This pin locks a valve's handle at open, half or shut. Measure along its line of travel, from the stem's axis outward.

It slides in a hub's reamed 10 mm bore. Around the hub stands a fixed collar, 26 mm bore and 32 outside, with 6.5 mm holes to lock into. At rest the pin's shoulder should stop on the collar's bore, and nothing should stick out of the collar. Pulled back 4 mm, its rear face stops on a tube end at 1.2 mm, and the collar must then pass freely.

A spring, 7.3 outside and 5.5 inside, pushes on the rear face with 15 N at rest and 28 N pulled. A 5 mm rod pulls from the same face by an M4 stud, 6 mm long.

A knock on the handle puts 18 N·m about the stem, all of it through the pin. It is greased on assembly. 2,000 a year.

With 18 N·m acting some 14 mm from the stem, the nose takes about 1.3 kN sideways. I turn the pin from 304 bar.

The body is 9.95 mm, a close slide in the hub, and 7 mm long. That puts its rear face at 5.2 mm at rest, 4 mm from the stop, while the chamfered shoulder bears on the collar's bore.

The nose tapers from 6.4 to 5.7 mm over 3.5 mm. The small tip finds the hole, and at the collar's bore about 0.2 mm of play remains. The slope is only 1 in 10, so friction at the nose and in the hub's bore keeps a side load from pushing it out. The tip ends at 15.7 mm, under the collar's 16, and when pulled it clears the bore by 1.1.

The M4 thread runs just into the nose's root. There 1.3 kN gives 67 MPa in shear and about 100 in bending.

CAD program (CadQuery, mm):

```python
"""Latch pin. z = 0 is its rear face, 5.2 mm from the stem's axis at rest; the nose points outward along -Z."""

from math import radians, tan
import cadquery as cq

EDGE = 0.4  # broken edges
FIT = 0.1  # clearance, taken off the shaft
LEVER_D = 10
NOSE_ROOT_D, NOSE_TIP_D, NOSE_LEN = 6.4, 5.7, 3.5  # the taper finds the hole, and is too slight to cam out
PIN_D, PIN_LEN = LEVER_D - FIT / 2, 7
STUD_D = 4
STUD_PITCH = 0.7
STUD_LEN = 6
TAP_PAST = 1.2
DRILL_PAST = 2.4


def drilled(d, depth):
    """A blind hole from z = 0 down, with the point of a 140 degree drill."""
    return (
        cq.Workplane("XZ")
        .polyline([(0, 0), (0, -depth - d / 2 * tan(radians(20))), (d / 2, -depth), (d / 2, 0)])
        .close()
        .revolve(360, (0, 0), (0, 1))
    )


def tapped():
    """A blind thread from z = 0 down, for one of the pull rod's studs."""
    depth = STUD_LEN + TAP_PAST
    thread = cq.Workplane("XY").circle(STUD_D / 2).extrude(-depth)
    return drilled(STUD_D - STUD_PITCH, STUD_LEN + DRILL_PAST).union(thread)


pin = (
    cq.Workplane("XZ")
    .polyline([
        (0, 0),
        (PIN_D / 2, 0),
        (PIN_D / 2, -PIN_LEN),
        (NOSE_ROOT_D / 2, -PIN_LEN),
        (NOSE_TIP_D / 2, -PIN_LEN - NOSE_LEN),
        (0, -PIN_LEN - NOSE_LEN),
    ])
    .close()
    .revolve(360, (0, 0), (0, 1))
)

# every rim but the root of the nose
pin = (
    pin.edges("%CIRCLE")
    .filter(lambda e: abs(e.radius() - NOSE_ROOT_D / 2) > 0.01)
    .chamfer(EDGE)
)

result = pin.cut(tapped())
```
